- Guides the battery case in a toy's hand control as it slides in from the rear.
- Zero is the middle of the control's underside; y to the rear, z up.
- The case is 67 long and stands on edge: x ±33.5, y 14.2 to 32.7, z 7.5 to 42.5. Its edges are rounded to a radius of 1.6, which clears the inside of a fold in 1.5 mm board. Foam below pushes it up with about 10 N.
- Fingers take the case by its ends; its leads leave one end at y 29, above z 32.
- Tray floor, 1 mm board: top face z 1, inner walls x ±42 and y −33. Lid underside: z 44, with a 21 mm notch over the case's middle.
- Two cable ties, 2.5 wide, loop through the floor at (0, −21) and (31, 3), in pairs of 3.2 mm slots with a 3 mm web. They anchor wires against a 20 N tug, too much for the floor alone.
- Packed flat and glued in; 50,000 a year.

One folded piece can guide the case and strengthen the floor: 1.5 mm chipboard, die-cut and creased.

The foot lies glued on the tray's floor from y −30 back to the wall and makes the board 2.5 mm thick under both ties. It has the same slots as the floor, so each tie goes round both layers. The 20 N hold is to be tested.

The wall rises from the foot and stops the case at y 14.2. Two lips, 15 mm deep, fold back from its top over the case. They fill the 1.5 mm between case and lid, so the foam's 10 N passes through them into the lid and doesn't bend them. Between the lips 25 mm stays open, and the wall is 3 mm lower there, clear of the lid's notch.

Cheeks at both ends centre the case with 0.4 mm of play each side. They are only 7 mm long and 20 mm high, which leaves the case's ends free for fingers and leads.

The model, in CadQuery:

```python
"""Battery pocket."""

import math

import cadquery as cq

BOARD = 1.0  # chipboard of the control
CHIPBOARD = 1.5  # the pocket's own board
CORNER_R = 2  # corners of tabs and flaps
SLOT_MIN = 3.2  # the narrowest hole that the die clears
BOX_W = 68
BOX_H = 45
NOTCH_L = 21
TIE_WEB = 3
TETHER_TIE, LEAD_TIE = (0, -21), (31, 3)  # x and y; both go round the floor and the pocket's foot
PACK_L = 67
PACK_H = 18.5
POCKET_PLAY, POCKET_CHEEK_H, POCKET_CHEEK_L, POCKET_LIP = 0.4, 20, 7, 15  # the short cheeks leave the case's ends to the fingers
POCKET_FOOT_X, POCKET_FOOT_Y = 39, -30  # the foot doubles the floor
PACK_Y = BOX_W / 2 - BOARD - 0.3


def folded(plane, length, depth, t):
    """A crease that turns the board from the y axis of plane to its x axis, and the flat panel that follows it."""
    inner, outer = t, 2 * t
    c = math.sqrt(0.5)
    return (
        cq.Workplane(plane)
        .moveTo(0, 0)
        .threePointArc((outer - outer * c, outer * c), (outer, outer))
        .lineTo(outer + depth, outer)
        .lineTo(outer + depth, inner)
        .lineTo(outer, inner)
        .threePointArc((outer - inner * c, inner * c), (outer - inner, 0))
        .close()
        .extrude(length)
    )


t, half = CHIPBOARD, PACK_L / 2 + POCKET_PLAY - CHIPBOARD
toe, high = PACK_Y - PACK_H - 2 * t, BOX_H - 2 * BOARD - 4 * t
notch = NOTCH_L / 2 + 2
wall_y, wall_z = toe + t, BOARD + 2 * t  # front face and lower edge of the wall
top = wall_z + high

foot = [(half, toe), (POCKET_FOOT_X, toe - 3), (POCKET_FOOT_X, POCKET_FOOT_Y)]
pocket = (
    cq.Workplane("XY", origin=(0, 0, BOARD))
    .polyline(foot + [(-u, v) for u, v in reversed(foot)])
    .close()
    .extrude(t)
)

# Two slots for each of the control's ties, with a web between them
slots = (
    cq.Workplane("XY")
    .pushPoints([(x + s * (TIE_WEB + SLOT_MIN) / 2, y) for x, y in (TETHER_TIE, LEAD_TIE) for s in (-1, 1)])
    .rect(SLOT_MIN, SLOT_MIN)
    .extrude(BOARD + 2 * t)
    .edges("|Z")
    .fillet(0.3)
)
pocket = pocket.cut(slots)

# Wall, with the notch in its upper edge
wall = folded(cq.Plane(origin=(half, toe, BOARD), xDir=(0, 0, 1), normal=(-1, 0, 0)), 2 * half, high, t)
gap = (
    cq.Workplane("XZ")
    .polyline([(-notch, top), (1 - notch, top - 3), (notch - 1, top - 3), (notch, top)])
    .close()
    .extrude(-PACK_Y)
)
pocket = pocket.union(wall.cut(gap))

# Lips over the pack and cheeks at its ends, with rounded free corners
lip = (
    folded(cq.Plane(origin=(-half, wall_y, top), xDir=(0, 1, 0), normal=(1, 0, 0)), half - notch, POCKET_LIP, t)
    .edges("|Z and >Y")
    .fillet(CORNER_R)
)
cheek = (
    folded(cq.Plane(origin=(-half, wall_y, wall_z + 2), xDir=(0, 1, 0), normal=(0, 0, 1)), POCKET_CHEEK_H, POCKET_CHEEK_L, t)
    .edges("|X and >Y")
    .fillet(CORNER_R)
)
for flap in (lip, cheek):
    pocket = pocket.union(flap).union(flap.mirror("YZ"))

result = pocket
```
